- Shows a small robot's cheeks, nose and mouth behind a clear orange visor, and holds the sensors behind them. A light sensor must see the room through it.
- Datum: centre of the head's ball; x across, up, forward.
- Visor: inner radius 59.2 mm; skirt inside 97.3 by 76.3 mm at 27 mm forward; its four tabs end 28 mm forward, with 2.6 mm screws at x ±31, up ±35.5 mm.
- Eye windows, 17 by 27.5 mm: flat backs, square to a line from the datum through x ±24, up 9, forward 55.4 mm, and 55.2 mm along it. The sensors look straight ahead through their middles.
- Circuit board: front face 36 mm forward, two 2.6 mm screws at x ±10, up 9 mm.
- Range sensor: 10.5 mm wide, upper front edge at up 18.9, forward 50.7 mm. Its gasket needs a slot 7 by 5 mm at up 15.5 mm.
- 10,000 a year.

The light sensor rules out an opaque face, and a hole for it would spoil the look. A translucent orange ABS lets the whole plate pass light and still shows the features. It also takes the board's screws.

The front is a dome of 55.5 mm radius, 1.8 mm thick, with a skirt that clears the visor's by 0.3 mm. Cheek lines, nose and mouth are ridges 1.1 mm wide and 0.8 mm high. They end at 56.3 mm and stay 2.9 mm behind the visor.

Under each eye the dome is built up to a flat seat, so the window is trapped evenly; a cut alone would leave a flat only 11.5 mm across. The openings there, 11 by 21.5 mm, run straight forward and draw with the mould.

Behind the slot the plate is only 1 mm thick. At full thickness its inner face would lie 50.3 mm forward, and the range sensor's edge at 50.7 mm would foul it.

Two bosses carry the board. The four tabs lie on the visor's, so one set of screws holds both.

The model, in build123d:

```python
"""Face plate. Translucent: the light sensor on the eye board sees the room through the whole face.

x runs across, y is the height over the floor and z points forward; the centre of the head's ball lies at y = 280.5.
"""

import math
from build123d import *

LEFT, RIGHT = FRONT, BACK = 1, -1
THIN = 1.6
DRAFT, RIB_DRAFT = 1.0, 0.6
BOSS_D, PILOT_D, CLEAR_D = 5.5, 2.1, 2.9  # for 2.6 mm tapping screws
VISOR_H, VISOR_W, VISOR_TALL, VISOR_R, VISOR_T = 280.5, 99, 78, 61, 1.8
VISOR_BACK = 28  # where its skirt ends
VISOR_TABS = [(x, VISOR_H + y) for x in (-31, 31) for y in (-35.5, 35.5)]
TAB_D, FACE_R = 7, 55.5
CHEEK_LINE = [(13.5, 314.5), (5.5, 301), (4.5, 285), (8.5, 274.5), (19, 267.5), (33, 268.5), (45.5, 273.5)]
MOUTH_W, MOUTH_TOP, MOUTH_BOTTOM, RELIEF_W, RELIEF_H = 27, 260.5, 247.5, 1.1, 0.8
NOSE_H = 264.5
NOSE_D = 16
EYE_X, EYE_H, EYE_W, EYE_TALL, PUPIL_W, PUPIL_TALL = 24, 289.5, 17, 27.5, 12, 22.5
EYE_SEAT, WINDOW_T = 5, 0.8
BROW_H, BROW_W, BROW_TALL = 296, 7, 5
BROW_T, BROW_ROOM_W, BROW_ROOM_TALL, BROW_ROOM_UP = 1, 11.2, 7.4, 0.3  # behind it the face plate is thinner, to clear the range sensor's upper edge
GASKET_BACK = 50.6
EYE_BOARD_AT = 36
EYE_POST_X = 10
ALONG_Y = Rot(-90, 0, 0)


def tan(degrees):
    return math.tan(math.radians(degrees))


def turned(profile):
    """A solid of revolution about z from (radius, z) corners."""
    with BuildPart() as solid:
        with BuildSketch(Plane.XZ):
            Polygon(*profile, align=None)
        revolve(axis=Axis.Z)
    return solid.part.solid()


def oval(width, height, z0, z1, draft=0.0):
    """An elliptical post about z."""
    less = abs(z1 - z0) * tan(draft)
    with BuildPart() as solid:
        for z, inset in ((z0, 0), (z1, less))[: 1 + bool(draft)]:
            with BuildSketch(Plane.XY.offset(z)):
                Ellipse(width / 2 - inset, height / 2 - inset)
        loft(ruled=True) if draft else extrude(amount=z1 - z0)
    return solid.part.solid()


def boss(x, y, start, side=FRONT, d=BOSS_D, hole=PILOT_D):
    """A screw boss from its face at z = start to the wall, with a lead-in at the pilot hole."""
    mouth, taper = hole / 2 + 0.05, 60 * tan(RIB_DRAFT)
    profile = [(mouth + 0.35, 0), (d / 2, 0), (d / 2 + taper, 60), (mouth - taper, 60), (mouth, 0.35)]
    return Location((x, y, start), (90 - 90 * side, 0, 0)) * turned(profile)


def ball_at_visor(radius):
    return Pos(0, VISOR_H, 0) * ALONG_Y * Rot(0, 0, 90) * Solid.make_sphere(radius)


def eye_frame(side):
    """On the visor's skin, z pointing straight out of it."""
    out = Vector(side * EYE_X, EYE_H - VISOR_H, math.sqrt(VISOR_R**2 - EYE_X**2 - (EYE_H - VISOR_H) ** 2))
    return Location(Plane(out + Vector(0, VISOR_H, 0), Vector(0, 1, 0).cross(out), out))


def face_dome(radius, inset, back):
    """A ball within the visor's oval, cut off at the back."""
    with BuildPart() as dome:
        add(Pos(0, VISOR_H) * oval(VISOR_W + 1.5 - 2 * inset, VISOR_TALL + 1.5 - 2 * inset, back, 64, 1.5 * DRAFT))
        add(ball_at_visor(radius), mode=Mode.INTERSECT)
    return dome.part


def face_tabs(z0, z1, reach):
    """Four lugs that point in toward the middle of the face, with their screw holes."""
    with BuildPart() as tabs:
        with BuildSketch(Plane.XY.offset(z0)):
            for x, y in VISOR_TABS:
                inward = Vector(-x, VISOR_H - y).normalized() * reach
                SlotCenterPoint(Vector(x, y) + inward / 2, (x, y), TAB_D)
            with Locations(VISOR_TABS):
                Circle(CLEAR_D / 2, mode=Mode.SUBTRACT)
        extrude(amount=z1 - z0)
    return tabs.part


def face_relief():
    """Cheek lines, nose and mouth."""
    with BuildPart() as relief:
        with BuildSketch(Plane.XY.offset(VISOR_BACK)):
            for s in (LEFT, RIGHT):
                trace(Edge.make_spline([Vector(s * x, y) for x, y in CHEEK_LINE]), RELIEF_W)
            with BuildSketch(mode=Mode.PRIVATE) as mouth:
                with BuildLine():
                    lip = ThreePointArc((-MOUTH_W / 2 - 0.6, MOUTH_TOP), (0, MOUTH_BOTTOM), (MOUTH_W / 2 + 0.6, MOUTH_TOP))
                    Line(lip @ 1, lip @ 0)
                make_face()
                fillet(mouth.vertices(), 3)
            with Locations((0, NOSE_H)):
                Circle(NOSE_D / 2)
                Circle(NOSE_D / 2 - RELIEF_W, mode=Mode.SUBTRACT)
            add(mouth.sketch)
            offset(mouth.sketch, -RELIEF_W, mode=Mode.SUBTRACT)
        extrude(amount=VISOR_R - VISOR_BACK, dir=(0, 0, 1))
        add(ball_at_visor(FACE_R + RELIEF_H), mode=Mode.INTERSECT)
    return relief.part


def eye_tunnel(side):
    """Where the sensors look out, on the face plate."""
    return (eye_frame(side) * Pos(0, 0, -EYE_SEAT - WINDOW_T)).position


def brow_slot(grow):
    with BuildPart() as slot:
        with BuildSketch(Plane((0, BROW_H, GASKET_BACK))):
            RectangleRounded(BROW_W + 2 * grow, BROW_TALL + 2 * grow, 0.6 + grow)
        extrude(amount=VISOR_R - GASKET_BACK, taper=RIB_DRAFT)
    return slot.part


def brow_room():
    with BuildPart() as room:
        with BuildSketch(Plane((0, BROW_H + BROW_ROOM_UP, FACE_R - 7))):
            RectangleRounded(BROW_ROOM_W, BROW_ROOM_TALL, 0.4)
        extrude(amount=7, taper=DRAFT)
        add(ball_at_visor(FACE_R - BROW_T), mode=Mode.INTERSECT)
    return room.part


inset = THIN + 0.3
with BuildPart() as plate:
    add(face_dome(FACE_R, inset, VISOR_BACK - THIN))
    for s in (LEFT, RIGHT):  # a flat seat under each eye
        with BuildPart(mode=Mode.PRIVATE) as seat:
            add(Pos(eye_tunnel(s).X, eye_tunnel(s).Y) * oval(EYE_W + 1, EYE_TALL + 3, 36, 60, DRAFT))
        add(seat.part)
        add(eye_frame(s) * oval(EYE_W + 20, EYE_TALL + 20, -EYE_SEAT - WINDOW_T, 16), mode=Mode.SUBTRACT)
    add(face_relief())
    add(face_tabs(VISOR_BACK - THIN, VISOR_BACK, 7))
    add(face_dome(FACE_R - VISOR_T, inset + THIN, VISOR_BACK - THIN - 1), mode=Mode.SUBTRACT)
    add([Pos(eye_tunnel(s).X, eye_tunnel(s).Y) * oval(PUPIL_W - 1, PUPIL_TALL - 1, 36, 60) for s in (LEFT, RIGHT)], mode=Mode.SUBTRACT)
    add([brow_room(), brow_slot(0)], mode=Mode.SUBTRACT)
    with BuildPart(mode=Mode.PRIVATE) as posts:
        add([boss(x, EYE_H, EYE_BOARD_AT) for x in (-EYE_POST_X, EYE_POST_X)])
        add(ball_at_visor(FACE_R - 1), mode=Mode.INTERSECT)
    add(posts.part)

result = plate.part
```
